Needed: the upper board of a mirror's moulded foot, 3,000 a year, painted white to match a traditional dressing table.

It is glued to a lower board whose top is 446 mm wide and 49 mm deep, with the rear edges flush. On it stands the mirror frame, 436 mm wide and 15 mm thick, with its back 3 mm in front of the rear edge. The frame's foot must be 12 mm above the lower board. Side mirrors swing past 4 mm higher, so nothing may rise above that foot.

Three 4 mm screws pass up through the part into the frame, 10.5 mm in front of the rear edge, at the centre and 140 mm to each side. The mirror weighs about 60 N. The eye should see a rounded bead that overhangs the board below.

The height is given, so I take 12 mm MDF as it comes and shape only the edge.

The board is 460 x 56 mm, which overhangs the one below by 7 mm at the front and both ends. Those edges are rounded 5 mm above and below. With 2 mm of flat left between the curves, they read as a bead. The router cuts one curve from each face, so the overhang needs no undercut.

The rounding leaves a flat top 450 mm wide, and the 436 mm frame stands wholly on it. The front corners are rounded 10 mm in plan, and the rear edge stays square.

The screws only pass through, in 4.5 mm holes. Their threads bite in the frame alone and draw all three parts together.

The model, in CadQuery:

```python
"""Plinth cap."""

import cadquery as cq

THIN = 3
CLEAR = {3: 3.3, 3.5: 4, 4: 4.5}
PLINTH_W = 472
PLINTH_D = 62
PLINTH_R = 16
CAP_IN, CAP_T, CAP_R = 6, 12, 5
FRAME_T = 15
PLINTH_SCREW_PITCH = 140
PLINTH_SCREWS = [(k * PLINTH_SCREW_PITCH, -THIN - FRAME_T / 2) for k in (-1, 0, 1)]


def plan(width, depth, radius, inset=0):
    """A board seen from above: its straight rear edge lies on the x axis."""
    return (
        cq.Sketch()
        .push([(0, -(depth - inset) / 2)])
        .rect(width - 2 * inset, depth - inset)
        .reset()
        .vertices("<Y")
        .fillet(radius - inset)
        .reset()
    )


def show_edges(shape):
    """The edges along the front and both ends, at top and bottom."""
    return shape.faces("|Z").edges("not >Y")


cap = cq.Workplane("XY").placeSketch(plan(PLINTH_W, PLINTH_D, PLINTH_R, CAP_IN)).extrude(CAP_T)
cap = show_edges(cap).fillet(CAP_R)
cap = (
    cap.faces(">Z")
    .workplane(origin=(0, 0, CAP_T))
    .pushPoints(PLINTH_SCREWS)
    .hole(CLEAR[4])
)

result = cap
```
